A glue pot stands on the steel floor of a dispensing machine's cabinet. If it leaks, its whole 2 litres must stay around it. Two identical parts, joined to each other and to the floor, form the basin. Design that part.

- Datum: the pot's centre on the floor's top face.
- The pot is 140 mm in diameter, on a foot plate 144 mm square and 2 mm thick.
- Four screws on a 122 mm square hold the foot plate and are driven from above. They pass through the floor into open nuts pressed into its underside.
- The floor is flat 2 mm steel sheet and can be welded.
- A door stay sweeps just above the floor and comes as near as 139 mm in front of the datum.
- The pot is lifted in over the edge, so the basin should be low.
- The joints must hold liquid glue.
- 200 parts a year.

The stay allows 139 mm in front of the pot, so I make the basin 260 mm square outside, which reaches 130 mm. With 1.5 mm walls it is 257 mm inside. At 40 mm high it holds 257² x 40, less the pot's π x 70² x 40: about 2.0 litres. That is brim-full, so it relies on a level floor.

Each part is an L with one bend, laser-cut from DC01. A square ring in one piece would close round the press brake's punch. Two equal Ls avoid that and need one drawing. One leg is 1.5 mm short, so that its end butts against the inner face of the other part.

Mild steel lets the corners and the bottom edge be seal-welded to the floor. The parts are then powder-coated with the frame. The walls have no holes that could leak, but the floor has four inside the basin, for the foot plate's screws. Glue could seep out through their open nuts, so when the pot is fitted, each hole needs a ring of sealant under the foot plate, and each screw needs sealant under its head.

The part in build123d (millimetres):

```python
"""Pot kerb."""

from functools import cache
from build123d import *

SKIN = 1.5
KERB, KERB_H = 260, 40  # it holds the pot's 2 litres
PLANES = {"x": Plane.YZ, "y": Plane.XZ, "z": Plane.XY}
RIGHT = (1, 0, 0)
BACK = (0, 1, 0)
UP = (0, 0, 1)
WAYS = {"x": RIGHT, "y": BACK, "z": UP}


def point(axis, spot, level):
    """A sketch's point at a level along its axis."""
    return {"x": (level, *spot), "y": (spot[0], level, spot[1]), "z": (*spot, level)}[axis]


def push(sketch, axis, start, end, mode):
    extrude(Pos(point(axis, (0, 0), start)) * (PLANES[axis] * sketch), amount=end - start, dir=WAYS[axis], mode=mode)


def outline(corners):
    """A sketch through corners (u, v) or (u, v, radius)."""
    with BuildSketch(mode=Mode.PRIVATE) as s:
        Polygon(*[c[:2] for c in corners], align=None)
        for u, v, r in (c for c in corners if len(c) > 2):
            fillet(s.vertices().sort_by_distance((u, v, 0))[0], r)
    return s.sketch


def profile(axis, corners, start, end, mode=Mode.ADD):
    push(outline(corners), axis, start, end, mode)


def fold(axis, path, t, start, end):
    """Sheet of thickness t to the left of a path; bends have an inside radius of t, or the corner's third number."""
    spots = [Vector(p[:2]) for p in path]
    lefts = [Vector(0, 0, 1).cross(b - a).normalized() for a, b in zip(spots, spots[1:])]
    near, far = [], []
    for corner, spot, a, b in zip(path, spots, [lefts[0], *lefts], [*lefts, lefts[-1]]):
        across, turn, r = spot + (a + b) * (t / (1 + a.dot(b))), a.cross(b).Z, (*corner, t)[2]
        radii = ((), ()) if abs(turn) < 1e-9 else ((r + t,), (r,)) if turn > 0 else ((r,), (r + t,))
        near.append((spot.X, spot.Y, *radii[0]))
        far.append((across.X, across.Y, *radii[1]))
    profile(axis, near + far[::-1], start, end)


@cache
def make_pot_kerb():  # two are seal-welded to the floor as a basin round the glue pot
    h = KERB / 2
    with BuildPart() as p:
        fold("z", [(-h, h), (-h, -h), (h - SKIN, -h)], SKIN, 0, KERB_H)
    return p.part


result = make_pot_kerb()
```
